Needed at 16,000 a year, this small shoe clamps an adjustable stop to a ring by pulling up under the two rails of a curved T-slot. Take the axis of the M4 clamp screw as datum, 18 mm from the ring's centre: the slot's mouth is 7 mm wide, the track below it 11 mm wide and 3.5 mm high, and the shoe enters from above through a notch 9.5 mm wide. A 2.6 mm peg on the stop stands 2 mm inward and 4.5 mm to one side, reaches 2 mm below the rails' underside and must keep the shoe from turning; left and right stops have it on opposite sides, and the screw pulls with about 3 kN.

A flat blank with the same outline on both faces serves left and right stops: it is simply turned over. That allows one stamping tool, with the M4 thread tapped afterwards.

- The shoe is 3 mm thick in a 3.5 mm track, which gives the screw 3 mm of thread. With 3 kN on so short a thread, the steel is 42CrMo4, hardened after tapping and then zinc-plated.
- It is 9 mm wide, to pass the 9.5 mm notch.
- Its ends stay 0.25 mm clear of the track's walls. The inner end is hollowed to a 12.75 mm radius, so it follows the curve and reaches well under the inner rail.
- A side notch takes the peg with 0.15 mm of play a side. Its flanks flare by 30° each, so the peg finds its way in.

The part in FreeCAD (millimetres):

```python
"""Clamp shoe. A hardened slot nut, drawn up under both rails. The block's peg stands in its notch; for the left stop it is turned over."""

from math import cos, radians, sin, sqrt, tan
import FreeCAD as App
import Part
from FreeCAD import Vector

RING_PCD = 36
TRACK_W = 11
PEG_D = 2.6
PEG_AT = (-2, 4.5)
PEG_PLAY = 0.3
SHOE_W, SHOE_T, SHOE_ROUND, SHOE_PLAY = 9, 3, 1.5, 0.25            # the shoes go in through the notch
HOLLOW_ANGLE, KEYWAY_FLARE, KEYWAY_ROUND = 10, 30, 0.5             # the shoe's inner end, and its notch for the peg
CLAMP_R = RING_PCD / 2


def slope(angle):
    return tan(radians(angle))


def shoe_outline():
    """The shoe's corners about its thread, each with its radius; X points outward. Its inner end is hollowed to the track."""
    toe = sqrt((CLAMP_R + TRACK_W / 2 - SHOE_PLAY - SHOE_ROUND) ** 2 - (SHOE_W / 2 - SHOE_ROUND) ** 2) + SHOE_ROUND - CLAMP_R
    hollow_r = CLAMP_R - TRACK_W / 2 + SHOE_PLAY
    hollow = hollow_r / cos(radians(HOLLOW_ANGLE)) - CLAMP_R
    heel = hollow - SHOE_W / 2 * slope(HOLLOW_ANGLE)
    x, y, r = PEG_AT[0], SHOE_W / 2, (PEG_D + PEG_PLAY) / 2
    apex = PEG_AT[1] - r / sin(radians(KEYWAY_FLARE))
    mouth = (y - apex) * slope(KEYWAY_FLARE)
    return [(heel, -y, SHOE_ROUND), (toe, -y, SHOE_ROUND), (toe, y, SHOE_ROUND),
            (x + mouth, y, KEYWAY_ROUND), (x, apex, r), (x - mouth, y, KEYWAY_ROUND), (heel, y, SHOE_ROUND), (hollow, 0, hollow_r)]


def rounded_corner(before, corner, after, radius):
    """Start, middle and end of the arc that rounds a corner."""
    back = (before - corner).normalize()
    ahead = (after - corner).normalize()
    half = back.getAngle(ahead) / 2
    length = radius / tan(half)
    middle = (back + ahead).normalize() * (radius / sin(half) - radius)
    return corner + back * length, corner + middle, corner + ahead * length


corners = shoe_outline()
points = [Vector(x, y, 0) for x, y, radius in corners]
count = len(corners)
arcs = [rounded_corner(points[i - 1], points[i], points[(i + 1) % count], corners[i][2]) for i in range(count)]

edges = []
for i, (start, middle, end) in enumerate(arcs):
    edges.append(Part.Arc(start, middle, end).toShape())
    edges.append(Part.LineSegment(end, arcs[(i + 1) % count][0]).toShape())

plan = Part.Face(Part.Wire(edges))
shoe = plan.extrude(Vector(0, 0, SHOE_T))
shoe = shoe.cut(Part.makeCylinder(4 / 2, SHOE_T))

result = shoe
Part.show(result)
```
